The arm of a welding positioner is a steel box that ends on a 38 mm thick root plate. The plate is bolted to a slewing ring wider than the box, so its rim stands out and is bent by the screws. Small stiffeners are wanted in the corner between box and plate.

- Box face and plate meet at 90°. They are welded together first, with a fillet of 5 mm in the corner.
- The ring's screws lie up to 143 mm out from the box. Three screws share one stiffener and pull up to 8 kN each.
- At the sides of the box the screws' counterbores begin 95 mm out; above it they lie 15 mm or more beside the stiffener.
- Along the box there is free length of 200 mm.
- The stiffeners are in the open, where hands reach.
- Six to a machine, 120 a year.

I make the leg on the plate 85 mm, which ends 10 mm short of the counterbores at the sides and leaves room for the weld. The leg along the box is 130 mm.

Three screws give 24 kN at 143 mm, or 3.4 kN·m. At the box, a web 12.7 × 122 mm alone would see 3.4 × 10⁶ / 31,500 = 108 MPa, well within S355, and the plate takes part of it. Further out the moment falls and the 38 mm plate can carry more of it, so the web tapers.

The tips are cut off 10 mm high instead of running to a point. A sharp tip would burn away in welding.

The inner corner is cut off by 8 × 8 mm. A square one would run into the 5 mm fillet between box and plate, which would hold the web 5 mm off one of them. The cut clears the fillet by 2 mm, and leaves the 122 mm at the box that the sum above counts on.

The shape is plasma-cut from plate with no holes. It is small enough to tumble, which takes the sharp edges off without handwork.

The part in CadQuery (millimetres):

```python
"""Web."""

import cadquery as cq

T13 = 12.7
WEB_W = 85
WEB_L = 130
WEB_CORNER = 8  # cut off, to clear the fillet of 5 between box and plate


def make_web():
    return (
        cq.Workplane("XY")
        .polyline([(WEB_CORNER, 0), (WEB_W, 0), (WEB_W, 10), (10, WEB_L), (0, WEB_L), (0, WEB_CORNER)])
        .close()
        .extrude(T13)
    )


result = make_web()
```
